The user presses this button to send a blind up or down. Two go into each motor unit, one pointing each way, so we need 100,000 a year.

Depths are from the unit's front face. The button works in a round hole of 10.1 mm in a panel that lies between depths 1.2 and 3.0. Behind the panel two ribs stand 11.8 mm apart, one on each side of the hole. A switch on the hole's axis has a 3.5 mm plunger ending at depth 4.0 and a body starting at 4.8. It clicks after 0.25 mm at 1.6 N. The next button is 15 mm away along the ribs.

The button must not fall out, turn or hold the switch down, and should be easy to find by touch. It is used indoors, with dry hands.

A 9.6 mm round cap fits the hole with about 0.25 mm round it and stands 0.2 mm proud of the unit's face, so a finger finds it. Behind the panel it widens to an 11.4 mm square flange, 1 mm thick. That keeps the button in, and the two ribs keep the square from turning.

A 2.4 mm stem presses the switch. It ends 0.3 mm short of the plunger, so a switch that sits slightly high isn't held down. The full stroke is 0.55 mm, and the flange still clears the switch body by 0.25 mm.

I mould it in ABS and core it round the stem. The wall is 1.1 mm and the top 1.6 mm, which leaves 1.1 mm under the sunken triangle. The flange fits equally well after half a turn, so one moulding serves as both up and down.

CAD program (FreeCAD, mm):

```python
"""Arrow button."""

import math

import FreeCAD as App
import Part
from FreeCAD import Vector

WALL = 1.8
DRAFT = 1
CHANNEL_Y = 1.2
PANEL_Y = CHANNEL_Y + WALL
MARK_DEPTH = 0.5
BUTTON_D, BUTTON_PROUD, BUTTON_TOP, BUTTON_WALL = 9.6, 0.2, 1.6, 1.1
TRIANGLE = (3.7, 3.2)
FLANGE_W, FLANGE_T, STEM_D, BUTTON_PLAY = 11.4, 1, 2.4, 0.3  # the play keeps a high switch from being held down

FRONT = Vector(0, -1, 0)


def rounded_square(y, width, radius):
    """The outline of a square with rounded corners at depth y."""
    c = width / 2 - radius
    corners = []
    for start, x, z in ((0, c, c), (90, -c, c), (180, -c, -c), (270, c, -c)):
        angles = [math.radians(start + turn) for turn in (0, 45, 90)]
        corners.append([Vector(x + radius * math.cos(a), y, z + radius * math.sin(a)) for a in angles])
    edges = []
    for corner, following in zip(corners, corners[1:] + corners[:1]):
        edges.append(Part.Arc(*corner).toShape())
        edges.append(Part.LineSegment(corner[2], following[0]).toShape())
    return Part.Wire(edges)


def drafted_cylinder(y, radius, length, angle=DRAFT):
    """A round solid from depth y toward the front, which narrows by the draft angle; a negative angle widens it."""
    end_radius = radius - length * math.tan(math.radians(angle))
    return Part.makeCone(radius, end_radius, length, Vector(0, y, 0), FRONT)


def button_cap(symbol):
    back = PANEL_Y + FLANGE_T
    inset = FLANGE_T * math.tan(math.radians(DRAFT))
    flange = Part.makeLoft([
        rounded_square(back, FLANGE_W, 2),
        rounded_square(PANEL_Y, FLANGE_W - 2 * inset, 2 - inset),
    ], True, True)

    button = drafted_cylinder(PANEL_Y, BUTTON_D / 2, PANEL_Y + BUTTON_PROUD)
    button = button.makeFillet(0.5, [e for e in button.Edges if e.BoundBox.YMax < 0])
    cap = flange.fuse(button).removeSplitter()

    # cored round the stem that presses the switch
    depth = back + BUTTON_PROUD - BUTTON_TOP
    core = drafted_cylinder(back, BUTTON_D / 2 - BUTTON_WALL, depth)
    stem = drafted_cylinder(back, STEM_D / 2, depth, -DRAFT)
    cap = cap.cut(core.cut(stem))
    cap = cap.cut(Part.makeCylinder(STEM_D, BUTTON_PLAY, Vector(0, back, 0), FRONT))

    mark = symbol.translated(Vector(0, -BUTTON_PROUD, 0)).extrude(Vector(0, MARK_DEPTH, 0))
    return cap.cut(mark).removeSplitter()


def make_arrow_button():
    base, height = TRIANGLE
    corners = [
        Vector(-base / 2, 0, -height / 3),
        Vector(base / 2, 0, -height / 3),
        Vector(0, 0, 2 * height / 3),
    ]
    symbol = Part.Face(Part.makePolygon(corners + corners[:1]))
    return button_cap(symbol)


result = make_arrow_button()
Part.show(result)
```
